The last joint but one of a robot's wrist nods between two fork cheeks whose inner faces are 79 mm apart. You have the nodding body. Datum: the point where the nod axis (y) crosses the tool axis (x).

- At y = -34: the nod gear's output face, with a 50 mm pilot, eight M3 threads on a 44 mm circle and a 3 mm dowel hole.
- From y = 30 to 37: a 6808 bearing (40 x 52 x 7) on a fixed journal. It must be free to slide in your part.
- In front: the tool drive, with a 70 mm pilot seated at x = 43 and eight M3 screws on a 64 mm circle. Its motor reaches back to x = -39. Only its flange, 5 mm thick, is 54 mm across the corners. The body behind it is 40 mm square with its corners cut to 43 across, and from x = 4 back it is round: 34 mm, then 30 mm from x = -23. Its sockets, at x = -3, stand out to y = 23.

The fork leaves a radius of 73 mm round the nod axis. The nod drive peaks at 23 N m, with a 5 kg load centred up to 150 mm out. The wiring enters through the bearing. 20 a year.

Everything is arranged round the motor, which lies across the nod axis. A drum of 48 mm radius encloses it with 7.5 mm of metal behind the middle of its tail and 4.8 mm at the edge of the hollow's end, and a short 74 mm nose carries the tool drive. The drum is 75 mm wide, so it clears each cheek by 2 mm.

The shape is a hollow with three seats on two crossing axes. It is sand cast in A356 on its side, round one core that comes out through the nose, then milled from both sides and the front.

The gear's output bolts to a 5 mm wall from inside. For that, a 51 mm bore runs in from the bearing side, wide enough for a key to reach every screw on the 44 mm circle. The eight M3 screws hold about 44 N m by friction, nearly twice the peak.

The bearing's 52 mm seat is 9 mm deep for a 7 mm bearing. It can float, so heat and tolerances don't load the gear sideways.

CAD program (build123d, mm):

```python
"""Tilt."""

import math
from collections import namedtuple
from dataclasses import dataclass, replace
from functools import cache
from build123d import *

X, Y, Z = Vector(1, 0, 0), Vector(0, 1, 0), Vector(0, 0, 1)
ON = (Align.CENTER, Align.CENTER, Align.MIN)
BORED_TO, MILLED_FIT = 100, 0.2  # seats are bored H7; larger ones are milled, this much over size
LEAD = 0.5  # lead-in chamfer
STOCK = 2  # on cast faces that are machined
DRAFT = 1.2
SLOPE = math.tan(math.radians(DRAFT))
PINS, PIN_TIGHT = {3: (8, 4.5), 5: (10, 5.5), 10: (24, 11.5)}, 0.015  # dowels: length, and how deep they are pressed in
WASHERS = {4: (4.3, 12, 1.6), 5: (5.3, 15, 2), 12: (13, 24, 2.5)}
MARK_D = 3
PITCH = {3: 0.5, 4: 0.7, 5: 0.8, 6: 1, 8: 1.25, 10: 1.5, 12: 1.75, 16: 2}
CLEAR = {3: 3.4, 4: 4.5, 5: 5.5, 6: 6.6, 8: 9, 10: 11, 12: 13.5, 16: 18}
COUNTERBORE = {3: 6.5, 4: 8, 5: 10, 6: 11, 8: 15, 10: 18, 12: 20}
SHOULDER_Z = 399
ARM_L = 448
ELBOW_OFFSET = 42
FLANGE_X = 82
BASE_TOP = 229
SWING_Z = 231
STRIKER_R = 116
BOSS_Y = 92
HOUSING_HALF = 54
EXTENDER_END = 280
COLLAR_R = 58
COLLAR_X = -170
WEB_Y = 46
TILT_R = 48
TILT_Y = 37.5
NOSE_R = 37
NOSE_X = 46
TILT_BEARING = (40, 52, 7)
FLANGE_T = 11
FLANGE_FOOT = 54


@dataclass(frozen=True)
class Gear:
    """A hat-type strain-wave unit. z = 0 is the output face, and the unit lies below it. The flexspline's brim and the
    bearing's outer ring stand still; the circular spline, on the inner ring, turns once for ratio + 1 turns of the input."""

    size: str
    ratio: int
    d: float  # the still part: diameter, length, screw circle, screws
    flange: float
    circle: float
    count: int
    m: int
    hub: float  # the output: diameter, which is also the raceway's, length, screw circle, screws, dowel
    nose: float
    out_circle: float
    out_count: int
    pin: int
    cup: float  # the flexspline: diameter, width of the teeth
    teeth: float
    grams: float
    recess: float = 0  # open units: the brim's pilot, the motor flange's thickness, the O-rings at output and brim
    floor: float = 0
    seals: tuple = ()
    cover: float = 0  # sealed units with an input shaft: front cover, brim with rear cover, bore
    brim: float = 3
    bore: float = 0

    @property
    def length(self):
        return self.nose + self.flange


GEAR_14 = Gear("14", 50, 70, 16.5, 64, 8, 3, 50, 7, 44, 8, 3, 35, 6, 410, 52, 4.5, ((37, 1), (55, 1)))
GEAR_32H = Gear("32H", 100, 142, 32, 132, 12, 5, 110, 18, 100, 16, 5, 82, 14, 4500, cover=3, brim=8, bore=36)
GEAR_14S = Gear("14S", 80, 70, 20, 64, 8, 3, 50, 12, 44, 8, 3, 35, 6, 660, cover=5, brim=6)
Motor = namedtuple("Motor", "watts side corner flange pilot circle m screw_l shaft shaft_l stator brake encoder plug bearing grams")
MOTOR_50 = Motor(50, 40, 54, 5, 30, 46, 3, 10, 8, 25, 39, (34, 27), (30, 16), 36, (9, 17, 5), 480)


def frame(origin, z_dir, x_dir):
    return Plane(origin, x_dir, z_dir).location


GEAR_5_AT = frame((0, GEAR_14S.nose - WEB_Y, 0), Y, -X)
GEAR_6_AT = frame((FLANGE_X - FLANGE_T, 0, 0), X, Y)


@dataclass(frozen=True)
class Holes:
    """Equal holes, from their mouths against `out`. how: drill, sink (flat floor), ream, tap, bore (milled), seat (a fit with a lead-in)."""

    spots: list
    out: Vector
    d: float
    depth: float
    how: str = "drill"
    through: bool = False
    fine: float = 0

    @property
    def pitch(self):
        return self.fine or PITCH[self.d]


@dataclass(frozen=True)
class Flat:
    """A milled face, pocket or window: the box between two corners, open toward `out`, with corners of radius r."""

    lo: tuple
    hi: tuple
    out: Vector
    r: float = 0


@dataclass(frozen=True)
class Groove:
    """A milled slot along an arc, from its start about the axis `out` through its centre."""

    centre: Vector
    start: Vector
    out: Vector
    angle: float
    width: float
    depth: float


@dataclass(frozen=True)
class Screws:
    """A screwed joint: where the heads bear, the way they face, and how much they pass through before their thread."""

    spots: list
    out: Vector
    m: int
    length: int
    grip: float
    kind: str = "Screw"

    def at(self, place):
        return replace(self, spots=[point(place, p) for p in self.spots], out=turned(place, self.out))

    def level(self, rise):
        return [Vector(p) + self.out * rise for p in self.spots]

    def clear(self, sink=0):
        shanks = [Holes(self.level(0), self.out, CLEAR[self.m], self.grip, through=True)]
        return shanks + [Holes(self.level(sink), self.out, COUNTERBORE[self.m], sink, "sink")] * bool(sink)

    def slots(self, sink, travel):
        """Counterbored slots along x, for screws on washers that face up."""
        _, washer, t = WASHERS[self.m]
        steps = ((washer / 2 + 0.5, t), (CLEAR[self.m] / 2 + 0.25, self.grip + 1))
        return [Flat(p - (r + travel, r, depth), p + (r + travel, r, sink), Z, r - 0.1) for r, depth in steps for p in self.level(0)]

    def tapped(self, through=0):
        return [Holes(self.level(-self.grip), self.out, self.m, through or self.length - self.grip + 2 * PITCH[self.m], "tap", bool(through))]


@dataclass(frozen=True)
class Pins:
    """Dowels: pressed into the face that looks `out`, and sliding in the other."""

    spots: list
    out: Vector
    d: float = 5

    def at(self, place):
        return replace(self, spots=[point(place, p) for p in self.spots], out=turned(place, self.out))

    def tight(self, through=0, spare=1.5):
        return Holes(self.spots, self.out, self.d - PIN_TIGHT, through or PINS[self.d][1] + spare, "ream", bool(through))

    def sliding(self, through=0):
        length, sunk = PINS[self.d]
        return Holes(self.spots, -self.out, self.d + 0.05, through or length - sunk + 0.5, "ream", bool(through))


def point(place, p):
    return (place * Pos(Vector(p))).position


def turned(place, way):
    return point(place, way) - place.position


def ring(d, count, z=0, start=0.5):
    return [Vector(d / 2, 0, z).rotate(Axis.Z, (k + start) * 360 / count) for k in range(count)]


def bore(mouth, out, d, depth, how="bore", through=False):
    return Holes([Vector(mouth)], out, d, depth, how, through)


def seat_size(d):
    return d + MILLED_FIT * (d > BORED_TO)


def zero_mark(spot, out):
    return [bore(Vector(spot) + out, out, MARK_D, 2, "drill")]


def output_screws(gear, grip, length):
    return Screws(ring(gear.out_circle, gear.out_count, grip, 0 if gear is GEAR_32H else 0.5), Z, gear.m, length, grip)


def output_pin(gear):
    """Between two of the output's screws; it clocks the link. It is pressed into the bare link on the bench, and slides in the gear."""
    return Pins(ring(gear.out_circle, gear.out_count, 0, 0.5 if gear is GEAR_32H else 0)[:1], -Z, gear.pin)


def case_spots(gear, z):
    return ring(gear.circle, gear.count, z, 0 if gear is GEAR_14S else 0.5)  # the belt that drives the nod gear passes between its screws' heads


def case_screws(gear, length, cap_t=0):
    return Screws(case_spots(gear, cap_t - gear.nose), Z, gear.m, length, cap_t + gear.flange + gear.floor)


def output_seat(gear, place, depth, room=0, room_l=0):
    """The pilot for a gear's output in the link that it drives, below the room for the heads of the gear's own screws."""
    out = turned(place, -Z)
    heads = [bore(point(place, (0, 0, -depth)), out, room, room_l)] * bool(room)
    return [*heads, bore(point(place, (0, 0, room_l - depth)), out, seat_size(gear.hub), depth - room_l, "seat")]


def drive_seat(gear, place, face):
    """The seat that takes a gear with its motor flange."""
    return bore(point(place, (0, 0, -face)), turned(place, Z), seat_size(gear.d), gear.length + gear.floor - face, "seat")


OUT_5 = output_screws(GEAR_14S, 5, 10)
CASE_6 = case_screws(GEAR_14, 30, 3)
MARKS = {
    "Base": zero_mark((100, 0, BASE_TOP - 6), X),
    "Swing": zero_mark((STRIKER_R, 0, SWING_Z + 5), X) + zero_mark((73.5, -62, SHOULDER_Z), X),
    "Lower arm": zero_mark((74, -45, 0), X) + zero_mark((0, -72, ARM_L + 68.5), Z),
    "Housing": zero_mark((0, -HOUSING_HALF, 74), -Y),
    "Extender": zero_mark((EXTENDER_END - 5, HOUSING_HALF, ELBOW_OFFSET), Y),
    "Tubular": zero_mark((COLLAR_X + 4, COLLAR_R - 1, 0), Y) + zero_mark((0, -44, 45), Z),
    "Tilt": zero_mark((0, -33, 47.5), Z),
    "Nose cap": zero_mark((NOSE_R, 0, -4), X),
    "Tool flange": zero_mark((FLANGE_FOOT / 2, 0, 5), X),
}
TILT_CUTS = [
    Flat((-50, -43, -50), (50, -TILT_Y, 50), -Y),
    Flat((-50, TILT_Y, -50), (50, 43, 50), Y),
    Flat((NOSE_X, -40, -40), (NOSE_X + 5, 40, 40), X),
    drive_seat(GEAR_14, GEAR_6_AT, GEAR_6_AT.position.X - NOSE_X),
    bore(point(GEAR_6_AT, -Z * (GEAR_14.length + GEAR_14.floor)), X, MOTOR_50.corner + 2, 10),
    *output_seat(GEAR_14S, GEAR_5_AT, TILT_Y + GEAR_5_AT.position.Y),
    bore((0, TILT_Y, 0), Y, TILT_BEARING[1], 9, "seat"),  # the bearing floats in it
    bore((0, TILT_Y - 9, 0), Y, TILT_BEARING[1] - 1, TILT_Y - 9 - GEAR_5_AT.position.Y - OUT_5.grip),
    Holes(OUT_5.at(GEAR_5_AT).level(-OUT_5.grip), -Y, CLEAR[OUT_5.m], OUT_5.grip, through=True),
    output_pin(GEAR_14S).at(GEAR_5_AT).tight(OUT_5.grip),
    *CASE_6.at(GEAR_6_AT).tapped(),
]


def revolved(profile):
    """A solid of revolution about z, from (radius, z) corners."""
    return Solid.revolve(Face(Wire.make_polygon([(r, 0, z) for r, z in profile])), 360, Axis.Z)


def rod(start, way, r, length, mode=Mode.ADD):
    with Locations(Plane(start, z_dir=way)):
        Cylinder(r, length, align=ON, mode=mode)


def block(lo, hi, mode=Mode.ADD, r=0, along=Z):
    box = Solid.make_box(*(Vector(hi) - Vector(lo)), Plane(lo))
    add(box.fillet(r, box.edges().filter_by(Axis((0, 0, 0), along))) if r else box, mode=mode)


def drum(r, y0, y1):
    """A barrel about y, drafted both ways from y = 0."""
    add(Rot(-90, 0, 0) * revolved([(0, y0), (r + y0 * SLOPE, y0), (r, 0), (r - y1 * SLOPE, y1), (0, y1)]))


def machine(cuts):
    """Cuts a list of machined features from the part being built."""
    for cut in cuts:
        if isinstance(cut, Flat):
            block(cut.lo, cut.hi, Mode.SUBTRACT, cut.r, cut.out)
            continue
        if isinstance(cut, Groove):
            with BuildSketch(Plane(cut.centre, cut.start - cut.centre, cut.out), mode=Mode.PRIVATE) as slot:
                SlotArc(Edge.make_circle((cut.start - cut.centre).length, start_angle=0, end_angle=cut.angle), cut.width)
            extrude(slot.sketch, cut.depth, -cut.out, mode=Mode.SUBTRACT)
            continue
        r = cut.d / 2
        mouth = [(0, 0), (r + LEAD, 0), (r, -LEAD)] if cut.how == "seat" else [(0, 0), (r, 0)]
        floor = [(r, -cut.depth), (0, -cut.depth)]
        if cut.how == "tap" and not cut.through:
            core, end = r - cut.pitch / 2, -cut.depth - 2 * cut.pitch
            floor = [(r, -cut.depth), (core, -cut.depth), (core, end), (0, end)]
        with Locations(*[Plane(p, z_dir=cut.out) for p in cut.spots]):
            add(revolved(mouth + floor), mode=Mode.SUBTRACT)


def wrapped(circles, y=0):
    """The side view that wraps a chain of circles (x, z, radius) anticlockwise; a negative radius is a hollow."""
    runs = []
    for (x0, z0, r0), (x1, z1, r1) in zip(circles, circles[1:] + circles[:1]):
        a = math.atan2(z1 - z0, x1 - x0) - math.acos((r0 - r1) / math.hypot(x1 - x0, z1 - z0))
        runs.append((a, Vector(x0 + r0 * math.cos(a), y, z0 + r0 * math.sin(a)), Vector(x1 + r1 * math.cos(a), y, z1 + r1 * math.sin(a))))
    edges = []
    for (x, z, r), (a0, _, start), (a1, end, onward) in zip(circles, runs[-1:] + runs, runs):
        a = a0 + (a1 - a0) % math.tau / 2 if r > 0 else a0 - (a0 - a1) % math.tau / 2
        edges += [Edge.make_three_point_arc(start, (x + r * math.cos(a), y, z + r * math.sin(a)), end), Edge.make_line(end, onward)]
    return Face(Wire(edges))


def inset(circles, by):
    return [(x, z, r - by) for x, z, r in circles]


def layers(sections, mode=Mode.ADD):
    """A smooth body through side views (y, circles)."""
    add(Solid.make_loft([wrapped(circles, y).outer_wire() for y, circles in sections]), mode=mode)


def boss(circles, rim, stock=0):
    """On a cheek's outer face; as cast it has stock and draft."""
    layers([(-rim, inset(circles, -stock)), (-BOSS_Y - stock, inset(circles, -stock / 2))])


@cache
def tilt_skin():
    with BuildPart() as skin:
        drum(TILT_R, -TILT_Y - STOCK, TILT_Y + STOCK)
        rod((0, 0, 0), X, NOSE_R, TILT_R + 5)
        fillet(skin.edges(Select.NEW), 2)
        block((NOSE_X + STOCK, -50, -50), (TILT_R + 6, 50, 50), Mode.SUBTRACT)
    return skin.part


@cache
def tilt_room():
    with BuildPart() as room:
        with Locations(frame((0, 0, 0), X, Z)):
            add(revolved([(0, -40.5), (15, -40.5), (19, -37), (26, -24), (26, NOSE_X + 6), (0, NOSE_X + 6)]))
    return room.part


skin = tilt_skin()
room = tilt_room()
cuts = TILT_CUTS + MARKS["Tilt"]
faces = ()
island = ()

with BuildPart() as link:
    add(skin)
    if room:
        add(room, mode=Mode.SUBTRACT)
    if island:
        machine(faces)
        boss(*island)
    machine(cuts)

result = link.part
```
